On the harvester's arm, this piece joins the upper arm's tube to the left face of the elbow servo, and holds one end of a balance spring.

Datum: the elbow axis where it crosses the arm's middle plane. The tube is 25 mm square, weldable aluminium, centred under the axis and ending 75 mm below it. A plug in its end is held by a 2.2 mm tapping screw, which goes in through your piece 6 mm below that end, on the tube's centreline. The servo's turning disc faces you 20 mm from the middle plane, with M2.5 threads on a 16 mm circle. Inboard of the disc, the servo and its hood turn with the forearm, and level with the axis they reach up to 33 mm behind it. The spring pin must stand outward from a point 53 mm behind the axis and 85 mm above it; the spring pulls up to 31 N, 20.5 mm outboard of your outer face.

Assume the full 7.6 N m elbow peak goes through your piece. The forearm's fittings sweep in your plane at 50 to 85 mm radius: above the axis stay behind it there, and below it stay within 15 mm ahead of the tube's centreline. Forty a year, in damp greenhouses.

The tube's side is 12.5 mm from the middle plane and the servo's disc 20 mm, so the plate has to step outward by 7.5 mm. I bend that step at 30° in 2.5 mm 5052 sheet, which bends and welds well. Below it a 12 mm foot laps the tube and is welded round.

The plate is 25 mm wide at the foot, where the elbow's peak torque gives 7,600 / 260 = 29 MPa in its plane. It is rounded to 15.5 mm radius about the axis, then leans back to the spring pin, out of the forearm's sweep. Four 2.7 mm holes meet the servo's disc round an 8 mm centre hole. A 4 mm hole takes a clinched stud for the pin, and a 2.8 mm hole in the foot passes the plug's screw.

The spring pulls well outboard and tries to fold the sheet. A flange along the back edge, 9 mm deep, stiffens it; it turns inward, away from the spring, and level with the axis it stands 35 mm behind it, clear of the servo's hood. The finished piece is tumbled, and coated after welding.

The part in CadQuery (millimetres):

```python
"""Left horn. x points ahead, y outward and z up, from the shoulder's axis in the arm's middle plane: the brief's datum on the elbow axis lies at x = -15, z = 465."""

import math
import cadquery as cq

CLEAR = {2: 2.2, 2.5: 2.7, 3: 3.4, 4: 4.5, 5: 5.5, 6: 6.6, 8: 9, 10: 10.5}  # clearance hole for each thread
ELBOW_SERVO_DEPTH = 36
HORN_H, HORN_PCD = 2, 16  # how far the servo's disc stands out from its case, and the circle of its threads
TUBE = 25
TUBE_X = -15
UPPER_TUBE_END = 390
UPPER_ARM = 465
HORN_T, HORN_FOOT, HORN_JOGGLE, HORN_PIN, HORN_LEAN = 2.5, 378, 30, 100, 32  # the elbow's horns step out from the tube at the joggle's angle
HORN_KNEE, HORN_RAKE, HORN_BACK, HORN_FLANGE = 408, 19, 156, 9  # the flanged back edge: its start, its angle to the tube, and its length
SLEEVE_WALL = 3


def polar(radius, angle):
    return radius * math.cos(math.radians(angle)), radius * math.sin(math.radians(angle))


HORN_Y = ELBOW_SERVO_DEPTH / 2 + HORN_H
HORN_PIN_AT = polar(HORN_PIN, 90 + HORN_LEAN)
SLEEVE_HALF = TUBE / 2 + SLEEVE_WALL


def heading(a, b):
    """The heading of the line that runs anticlockwise from circle a to circle b, each (u, v, r)."""
    return math.atan2(b[1] - a[1], b[0] - a[0]) + math.asin((a[2] - b[2]) / math.dist(a[:2], b[:2]))


def touching(circle, heading):
    return circle[0] + circle[2] * math.sin(heading), circle[1] - circle[2] * math.cos(heading)


back, front, outer = TUBE_X - TUBE / 2, TUBE_X + TUBE / 2, HORN_Y + HORN_T
step = UPPER_TUBE_END + (HORN_Y - TUBE / 2) / math.tan(math.radians(HORN_JOGGLE))
rake = math.radians(HORN_RAKE)
spine = cq.Plane(
    origin=(back, 0, HORN_KNEE),
    xDir=(math.cos(rake), 0, math.sin(rake)),
    normal=(-math.sin(rake), 0, math.cos(rake)),
)

# the joggled sheet
top = UPPER_ARM + HORN_BACK
drop = HORN_T * math.tan(math.radians(HORN_JOGGLE / 2))
section = [
    (HORN_Y, top),
    (HORN_Y, step),
    (TUBE / 2, UPPER_TUBE_END),
    (TUBE / 2, HORN_FOOT),
    (TUBE / 2 + HORN_T, HORN_FOOT),
    (TUBE / 2 + HORN_T, UPPER_TUBE_END - drop),
    (outer, step - drop),
    (outer, top),
]
inside_bends = cq.selectors.NearestToPointSelector((0, *section[1])) + cq.selectors.NearestToPointSelector((0, *section[5]))
outside_bends = cq.selectors.NearestToPointSelector((0, *section[2])) + cq.selectors.NearestToPointSelector((0, *section[6]))
sheet = (
    cq.Workplane("YZ")
    .polyline(section)
    .close()
    .extrude(HORN_BACK, both=True)
    .edges(inside_bends)
    .fillet(HORN_T)
    .edges(outside_bends)
    .fillet(2 * HORN_T)
)

# the side view
knee = (front, HORN_KNEE, 0)
elbow = (TUBE_X, UPPER_ARM, SLEEVE_HALF)
pin = (TUBE_X + HORN_PIN_AT[0], UPPER_ARM + HORN_PIN_AT[1], 8)
tip = (back - HORN_BACK * math.sin(rake), HORN_KNEE + HORN_BACK * math.cos(rake), 0)
rise, lean, over = heading(knee, elbow), heading(elbow, pin), heading(pin, tip)
side = (
    cq.Workplane("XZ")
    .moveTo(back, HORN_FOOT)
    .lineTo(front, HORN_FOOT)
    .lineTo(front, HORN_KNEE)
    .lineTo(*touching(elbow, rise))
    .threePointArc(touching(elbow, (rise + lean) / 2), touching(elbow, lean))
    .lineTo(*touching(pin, lean))
    .threePointArc(touching(pin, (lean + over) / 2), touching(pin, over))
    .lineTo(*tip[:2])
    .lineTo(back, HORN_KNEE)
    .close()
    .extrude(-outer)
)

# the flange along the back edge
flange = (
    cq.Workplane(spine)
    .workplane(offset=12)
    .moveTo(1, outer)
    .lineTo(0, outer)
    .tangentArcPoint((-2 * HORN_T, outer - 2 * HORN_T), relative=False)
    .lineTo(-2 * HORN_T, outer - HORN_FLANGE)
    .lineTo(-HORN_T, outer - HORN_FLANGE)
    .lineTo(-HORN_T, outer - 2 * HORN_T)
    .tangentArcPoint((0, HORN_Y), relative=False)
    .lineTo(1, HORN_Y)
    .close()
    .extrude(HORN_BACK - 12)
)

horn = (
    sheet.intersect(side)
    .union(flange)
    .copyWorkplane(cq.Workplane("XZ", origin=(TUBE_X, 0, UPPER_ARM)))
    .pushPoints([(0, 0)])
    .hole(8)
    .polarArray(HORN_PCD / 2, 45, 360, 4)
    .hole(CLEAR[2.5])
    .pushPoints([HORN_PIN_AT])
    .hole(4)  # for a clinched stud
    .pushPoints([(0, (HORN_FOOT + UPPER_TUBE_END) / 2 - UPPER_ARM)])
    .hole(2.8)
)

result = horn
```
